Each hull of a harbour drone has a thruster hanging in a step at its stern. It needs a guard that keeps out fingers, rope and litter but feeds the thruster. y runs forward from the craft's aftmost point, z up from the keel, x from the hull's middle.

- Bracket: outer faces at x = ±74, top at z = 118.75, aft edge at y = 8. It has M4 threads on both sides at y = 30, 125 and 220, z = 109.5. Two horns on its top plate reach forward to y = 262, within 1 mm of the guard's sides, and close the corners under the step.
- Hull ahead: keel 100 mm wide, 146 mm at z = 103. A ramp with rounded edges rises from y = 473 at the keel to y = 249 at z = 120.
- Duct: 97 mm outside, 78 mm bore, axis at z = 66, mouth at y = 82.
- A separate grille, welded to the guard, closes the aft end.
- No opening may exceed 7 mm. The inlet needs at least two and a half times the duct's bore area.
- Set down ashore, it may bear 180 N.
- Sea water. 120 a year.

The guard is a trough folded from 1.2 mm stainless 316. Laser-cut holes and four bends make it in one piece, so the grille's weld is the only seam in the water. Guard and grille are pickled and passivated against salt after welding.

Its bottom lies on the keel line and its sides follow the hull's flare to z = 103. There they turn upright and lie flat on the bracket, where six M4 screws hold them. With 180 N from below, each screw sees 30 N if the load stands under their middle, at y = 125. At the front end, y = 470, it also tips the guard: 90 N a side × 345 mm / 190 mm adds 163 N, so the foremost screws see 193 N each. That is still little for an M4 stainless screw, which takes over 2000 N in shear, and it presses the sheet in its holes with only 40 N/mm².

The front edge is cut to the ramp's slope, but 13 mm further forward, so the sides lap the ramp's round edges and leave no gap as wide as the holes.

The holes are 6.5 mm, staggered at a 10 mm pitch, in three fields on each side with plain bands between. The 524 holes open about 174 cm². The 424 ahead of the duct's mouth alone give 141 cm², or 2.9 times the 48 cm² of the duct. The bottom is left solid.

The part in CadQuery (millimetres):

```python
"""Thruster guard. A perforated trough that carries the keel line on under the step. No gap to hull or mount is as wide as its holes."""

import math
import cadquery as cq

CHINE_Z = 103
STEP_Z = 120
KEEL_HALF = 50
RAMP_Y = 473
RAMP_TOP_Y = 249
RAMP_SLOPE = (RAMP_Y - RAMP_TOP_Y) / STEP_Z
GASKET_SET = 1.25
M4_CLEAR = 4.5
MOUNT_Y = (8, 238)
MOUNT_HALF = 74
MOUNT_Z = STEP_Z - GASKET_SET
GUARD_T, GUARD_BEND_R, GUARD_SCREWS_Y, GUARD_SCREW_Z = 1.2, 2, (30, 125, 220), 109.5
GUARD_LAP, GUARD_TOE_Y, MESH_MARGIN = 13, 470, 51  # the guard's sides lap the ramp's round edges
MESH_D, MESH_PITCH, MESH_ROW, MESH_ROWS, MESH_FIELDS = 6.5, 10, 9, 9, [(30, 130), (146, 246), (262, 420)]


def grille_half(z):
    return KEEL_HALF + (MOUNT_HALF + GUARD_T / 2 - KEEL_HALF) * z / CHINE_Z


FORE = (0, 1, 0)

half, low, top = MOUNT_HALF + GUARD_T / 2, GUARD_T / 2, MOUNT_Z - 0.5
front = lambda z: RAMP_Y + GUARD_LAP - z * RAMP_SLOPE
slant = math.hypot(1, (half - KEEL_HALF) / CHINE_Z)
toe, below, above = (front(0) - GUARD_TOE_Y) / RAMP_SLOPE, CHINE_Z - GUARD_BEND_R, CHINE_Z + GUARD_BEND_R  # the front edge crosses the bends squarely
rows = [(k, CHINE_Z / 2 + (k - (MESH_ROWS - 1) / 2) * MESH_ROW / slant) for k in range(MESH_ROWS)]
mesh = [(y, z) for k, z in rows for start, end in MESH_FIELDS for y in range(start + MESH_PITCH // 2 * (k % 2), end + 1, MESH_PITCH) if y < front(z) - MESH_MARGIN]


def trough(out, bend_r):
    """A solid trough whose skin lies this far outside the sheet's middle line."""
    bend_z = CHINE_Z + out * (1 - slant) * CHINE_Z / (half - KEEL_HALF)
    line = [(half + out, top), (half + out, bend_z), (grille_half(low - out) + out * slant, low - out)]
    return (
        cq.Workplane("XZ", origin=(0, MOUNT_Y[0], 0))
        .polyline(line + [(-x, z) for x, z in line[::-1]])
        .close()
        .extrude(MOUNT_Y[0] - GUARD_TOE_Y)
        .edges("|Y and (not >Z)")
        .fillet(bend_r)
    )


guard = trough(GUARD_T / 2, GUARD_BEND_R + GUARD_T).cut(trough(-GUARD_T / 2, GUARD_BEND_R))

# mesh and sloping front edge, square to the sides
side = cq.Plane(origin=(KEEL_HALF, 0, 0), xDir=FORE, normal=(CHINE_Z, 0, KEEL_HALF - half))
cut = (
    cq.Workplane(side)
    .workplane(offset=-8)
    .polyline([(GUARD_TOE_Y, toe * slant), (front(below), below * slant), (front(below), 2 * STEP_Z), (RAMP_Y, 2 * STEP_Z), (RAMP_Y, toe * slant)])
    .close()
    .pushPoints([(y, z * slant) for y, z in mesh])
    .circle(MESH_D / 2)
    .extrude(16)
)
guard = guard.cut(cut).cut(cut.mirror("YZ"))

# front edge above the bends
corner = (
    cq.Workplane("YZ")
    .polyline([(front(below), above), (front(below), top), (front(top - above + below), top)])
    .close()
    .extrude(2 * half, both=True)
)
screws = (
    cq.Workplane("YZ")
    .pushPoints([(y, GUARD_SCREW_Z) for y in GUARD_SCREWS_Y])
    .circle(M4_CLEAR / 2)
    .extrude(2 * half, both=True)
)

result = guard.cut(corner).cut(screws)
```
